- Links the moving end of an energy chain to a saddle that travels at up to 2 m/s.
- Datum: lower front corner of the saddle's side face, which is 190 mm long and 20 mm high.
- Saddle: M5 threads 125 and 155 mm back, 10 mm up.
- Chain's end link: an ear 6 mm thick with two M3 clearance holes, 140 and 160 mm back and 68 mm below. The ear's inner face lies 4 mm outside the saddle's side.
- Cables rise from the link and must be tied about 45 mm below the datum, between 75 and 120 mm back. Some go on over the saddle's top edge.
- Space is free down to 100 mm below.
- Pull of chain and cables when the saddle accelerates: 50 N along the travel, in the middle of the chain's width, 98 mm below the datum.
- Quantity: 100 a year.

The saddle's side and the chain's ear are parallel and 4 mm apart, so a flat plate 4 mm thick joins them without a bend. It is cut by laser from 5052-H32 and tapped in a jig.

The plate is 100 mm long and 98 mm high, from the saddle's top edge to 10 mm below the ear's screws. It extends forward to 70 mm to give the cables two tie holes of 4.5 mm.

The M3 threads are in the plate itself. A 10 mm screw passes the 6 mm ear and uses the whole 4 mm without standing out behind.

The pull acts 108 mm below the saddle's screws, which are 30 mm apart: 50 × 108 / 30 = 180 N on each, little for M5.

The corners are rounded to 4 mm. Cables run close over the plate's top edge, so that edge should be broken by hand.

The part in FreeCAD (millimetres):

```python
"""Base carrier, drawn lying flat: x runs back and y up from the datum; z = 0 is the face on the ear, and z = 4 lies on the saddle's side."""

import FreeCAD as App
import Part
from FreeCAD import Vector


def both(size):
    return (-size, size)


def row(count, pitch, middle=0):
    return [middle + (k - (count - 1) / 2) * pitch for k in range(count)]


def grid(us, vs):
    return [(u, v) for u in us for v in vs]


M5_CLEAR = 5.5
GUIDE_20_TOP = 30  # profile rail 20, standard block
SEAT_Z = 95
SADDLE_Y = 835
SADDLE_T = 20
SADDLE_Z = SEAT_Z + GUIDE_20_TOP
TIE_HOLE = 4.5
LINK_HOLES = both(10)
EAR_W = 10
CARRIER_T = 4
BASE_CHAIN_W = 50
BASE_CHAIN_MOVING = SADDLE_Y + 150
BASE_TRAY_T = 2
BASE_CARRIER_Y, BASE_CARRIER_SCREWS, BASE_CARRIER_TIES = (70, 170), grid(row(2, 30, 140), [SADDLE_T / 2]), grid((78, 116), [-45])


def shifted(pattern, u=0, v=0):
    return [(a + u, b + v) for a, b in pattern]


def drill(shape, places, d, deep):
    return shape.cut([Part.makeCylinder(d / 2, deep, Vector(x, y, 0)) for x, y in places])


BASE_EAR_SCREWS = shifted(grid(LINK_HOLES, [BASE_CHAIN_W + EAR_W / 2]), BASE_CHAIN_MOVING - SADDLE_Y, BASE_TRAY_T - SADDLE_Z)


def flat_plate(us, vs, thick):
    plate = Part.makeBox(us[1] - us[0], vs[1] - vs[0], thick, Vector(us[0], vs[0], 0))
    corners = [e for e in plate.Edges if e.BoundBox.ZLength > thick / 2]
    return plate.makeFillet(4, corners)


carrier = flat_plate(BASE_CARRIER_Y, (BASE_EAR_SCREWS[0][1] - EAR_W, SADDLE_T), CARRIER_T)
carrier = drill(carrier, BASE_CARRIER_SCREWS, M5_CLEAR, CARRIER_T)
carrier = drill(carrier, BASE_EAR_SCREWS, 3, CARRIER_T)
carrier = drill(carrier, BASE_CARRIER_TIES, TIE_HOLE, CARRIER_T)

result = carrier
Part.show(result)
```
